- Joins the poles of two neighbouring battery cells in series. Sizes from the middle between the poles, on their top faces.
- The poles are aluminium, flat, 16 mm in diameter, at 25.25 mm to each side. A laser makes the joints from above and has to find the pole centres.
- Current: 100 A continuous.
- As the cells swell, a row of eight may grow or shrink by 2.5 mm at each end. Over seven gaps that is 5 / 7 = 0.7 mm a link. The joints should feel little of it.
- An insulating fence surrounds the link, 78.5 × 27 mm inside. The link's ends move up to 2.5 mm along it.
- Above the poles 12 mm is free.
- A sense wire, and on some links a 6 × 12 mm temperature sensor, sit on the upper face 15 mm from the middle.
- Dry case in rooms up to 35 °C.
- Quantity: 63,000 a year.

Aluminium poles call for an aluminium link, since a weld between copper and aluminium turns brittle. Grade 1050 conducts well and is soft enough to bend and give. At 63,000 a year, a stamping die pays.

- **Section:** 26 × 1 mm carries 100 A / 26 mm² = 3.8 A/mm², which costs only 0.6 W a link. The width leaves 0.5 mm to the fence on each side.
- **Hump:** 5 mm high in the middle, with an 8 mm crest and 45° flanks. It gives when the cells move 0.7 mm, and the thin sheet spares the joints. Half-hard 1050 yields at about 100 MPa, so the hump folds at 100 × 26 × 1² / (2 × 5) = 260 N, and the welds and poles feel about that. A flat bar would pass on 100 × 26 = 2600 N, and the same hump in 2 mm sheet still 1040 N. The top is 6 mm above the poles, within the 12 mm. The bends have an inside radius of 1 mm, one thickness.
- **Length:** 72.5 mm, which covers each pole with 3 mm to spare at the end. The flats beside the hump have room for the sense wire and sensor.
- **Two 4 mm holes:** over the pole centres, for the welder to aim by.

The model, in OpenSCAD:

```openscad
// Cell link. Its hump gives as the cells swell, and the welder aims by the two holes.

$fn = 96;
eps = 0.01;

FILM = 0.5;
CELL_T = 50;
CELL_PITCH = CELL_T + FILM;
LINK_T = 1;  // thin, so that the hump folds before the welds feel much
LINK_W = 26;
LINK_END = 11;
HUMP = 5;
CREST = 8;
SIGHT_D = 4;

function way(a, b) = (b - a) / norm(b - a);
function left(a) = [-a.y, a.x];

// The points of one bend, on the left (s = 1) or right (s = -1) side of the sheet.
function bend(t, p, a, b, s) =
    let (
        turn = sign(cross(a, b)),
        centre = p + turn * 1.5 * t * (left(a) + left(b)) / (1 + a * b),
        r = 1.5 * t - turn * s * t / 2,
        from = -turn * left(a),
        start = atan2(from.y, from.x),
        sweep = atan2(cross(a, b), a * b),
        steps = ceil($fn * abs(sweep) / 360)
    )
    [for (k = [0:steps])
        let (angle = start + sweep * k / steps)
        centre + r * [cos(angle), sin(angle)]];

// One side of the sheet, from end to end.
function side(t, line, s) =
    let (
        last = len(line) - 1,
        ways = [for (i = [0:last - 1]) way(line[i], line[i + 1])]
    )
    concat(
        [line[0] + s * t / 2 * left(ways[0])],
        [for (i = [1:last - 1]) each bend(t, line[i], ways[i - 1], ways[i], s)],
        [line[last] + s * t / 2 * left(ways[last - 1])]
    );

function reversed(points) = [for (i = [len(points) - 1:-1:0]) points[i]];

// The section of a sheet folded along this middle line, with an inside radius of one thickness.
module bent(t, line) {
    polygon(concat(side(t, line, -1), reversed(side(t, line, 1))));
}

z = LINK_T / 2;
end = CELL_PITCH / 2 + LINK_END;
crest = CREST / 2;
line = [
    [-end, z], [-crest - HUMP, z], [-crest, z + HUMP],
    [crest, z + HUMP], [crest + HUMP, z], [end, z]
];

difference() {
    rotate([90, 0, 0])
        linear_extrude(height = LINK_W, center = true)
            bent(LINK_T, line);
    for (x = [-CELL_PITCH / 2, CELL_PITCH / 2])
        translate([x, 0, -eps])
            cylinder(d = SIGHT_D, h = LINK_T + 2 * eps);
}
```
